This part holds a belt-drive servo in a robot forearm and lets a fitter set the belt's tension. Taking the motor's axis as datum, the motor has a 30 mm pilot 2.5 mm high and two screw holes for M4 on a 46 mm circle, at 45° and 225°; its screws come from the motor's side. It weighs 0.53 kg and hangs through a window 50 mm along the belt by 58 mm across. The wall beside the window has two M4 threads at ±35 mm across the belt's direction. A fixed bracket, 46 mm from the axis on the side away from the driven pulley, holds an M4 tension bolt whose line is 12 mm above the wall. The motor must shift 2 mm either way and then lock. Belt load is about 30 N, and the yearly need is 100.

The motor must be clamped flat, slid and pulled, which a plate with one upturned tab can do in a single piece. It is laser cut from 4 mm DD11 steel, hot-rolled and pickled, then bent once and zinc plated. The cold-rolled grade DC01 is as a rule supplied only up to 3 mm.

The base is 50 by 82 mm, so it bridges the 58 mm window and rests on the wall at both ends. A 30.2 mm hole takes the motor's pilot. The motor's screws thread straight into the plate, so no nuts are needed.

Two slots, 4.5 mm wide and 4 mm between end centres, give the 2 mm of travel each way under the M4 locking screws.

The tab is 16 mm wide and has an M4 thread 12 mm above the wall, in line with the tension bolt. Its outer face is 37 mm from the motor's axis. That leaves 9 mm to the bracket for a locknut and the travel. The bend's inside radius equals the plate's thickness. The tab's tapping hole starts only about 2 mm above the end of the bend and would be pulled oval if cut in the flat, so it is drilled and tapped after bending.

The part in FreeCAD (millimetres):

```python
"""Motor plate. The origin is on the motor's axis, 43 mm under the wall's face (the pad), on which the plate lies. x points away from the driven pulley, z out of the wall and away from the motor's body."""

import math
import FreeCAD as App
import Part
from FreeCAD import Vector

PAD_SIDE = 43
SERVO_PILOT = 30
SERVO_PCD = 46
MOTOR_PLATE_T, MOTOR_PLATE, SLOT_Y, SLOT_TRAVEL = 4, (-24, 26, -41, 41), 35, 4  # of DD11 steel, hot-rolled and pickled
TAB_X, TAB_W, TAB_TOP, TENSION_SIDE = 33, 16, 61.5, 55
X = Vector(1, 0, 0)
Z = Vector(0, 0, 1)


def circle(pcd, angles):
    """Places on a bolt circle, at these angles."""
    return [(pcd / 2 * math.cos(math.radians(a)), pcd / 2 * math.sin(math.radians(a))) for a in angles]


def rounded_box(box, r, z, height):
    x0, x1, y0, y1 = box
    block = Part.makeBox(x1 - x0, y1 - y0, height, Vector(x0, y0, z))
    corners = [e for e in block.Edges if e.BoundBox.ZLength > height / 2]
    return block.makeFillet(r, corners)


def slot(y, travel, width, z, height):
    a, r = travel / 2, width / 2
    wire = Part.Wire([
        Part.LineSegment(Vector(-a, y - r, z), Vector(a, y - r, z)).toShape(),
        Part.Arc(Vector(a, y - r, z), Vector(a + r, y, z), Vector(a, y + r, z)).toShape(),
        Part.LineSegment(Vector(a, y + r, z), Vector(-a, y + r, z)).toShape(),
        Part.Arc(Vector(-a, y + r, z), Vector(-a - r, y, z), Vector(-a, y - r, z)).toShape(),
    ])
    return Part.Face(wire).extrude(Z * height)


def bent_angle(x, t, end):
    """Section of a strip that lies on the pad from end, and is bent up with a radius of one thickness; x is the upright's outer face."""
    cx, cz = x - 2 * t, PAD_SIDE + 2 * t  # the bend's axis
    k = math.sqrt(0.5)
    p = [Vector(px, 0, pz) for px, pz in (
        (end, PAD_SIDE), (cx, PAD_SIDE), (x, cz), (x, TAB_TOP),
        (x - t, TAB_TOP), (x - t, cz), (cx, PAD_SIDE + t), (end, PAD_SIDE + t),
    )]
    wire = Part.Wire([
        Part.LineSegment(p[0], p[1]).toShape(),
        Part.Arc(p[1], Vector(cx + 2 * t * k, 0, cz - 2 * t * k), p[2]).toShape(),
        Part.LineSegment(p[2], p[3]).toShape(),
        Part.LineSegment(p[3], p[4]).toShape(),
        Part.LineSegment(p[4], p[5]).toShape(),
        Part.Arc(p[5], Vector(cx + t * k, 0, cz - t * k), p[6]).toShape(),
        Part.LineSegment(p[6], p[7]).toShape(),
        Part.LineSegment(p[7], p[0]).toShape(),
    ])
    return Part.Face(wire)


SERVO_SCREWS = circle(SERVO_PCD, (45, 225))
MOTOR_PLATE_HOLES = [Part.makeCylinder(4 / 2, MOTOR_PLATE_T, Vector(x, y, PAD_SIDE), Z) for x, y in SERVO_SCREWS]
MOTOR_PLATE_HOLES.append(Part.makeCylinder(4 / 2, MOTOR_PLATE_T, Vector(TAB_X, 0, TENSION_SIDE), X))


def motor_plate_base():
    base = rounded_box(MOTOR_PLATE, 3, PAD_SIDE, MOTOR_PLATE_T)
    base = base.cut(Part.makeCylinder(SERVO_PILOT / 2 + 0.1, MOTOR_PLATE_T, Vector(0, 0, PAD_SIDE)))
    for y in (-SLOT_Y, SLOT_Y):
        base = base.cut(slot(y, SLOT_TRAVEL, 4.5, PAD_SIDE, MOTOR_PLATE_T))
    return base


section = bent_angle(TAB_X + MOTOR_PLATE_T, MOTOR_PLATE_T, MOTOR_PLATE[1])
tab = section.translated(Vector(0, -TAB_W / 2, 0)).extrude(Vector(0, TAB_W, 0))
plate = motor_plate_base().fuse(tab).removeSplitter()
for hole in MOTOR_PLATE_HOLES:
    plate = plate.cut(hole)

result = plate
Part.show(result)
```
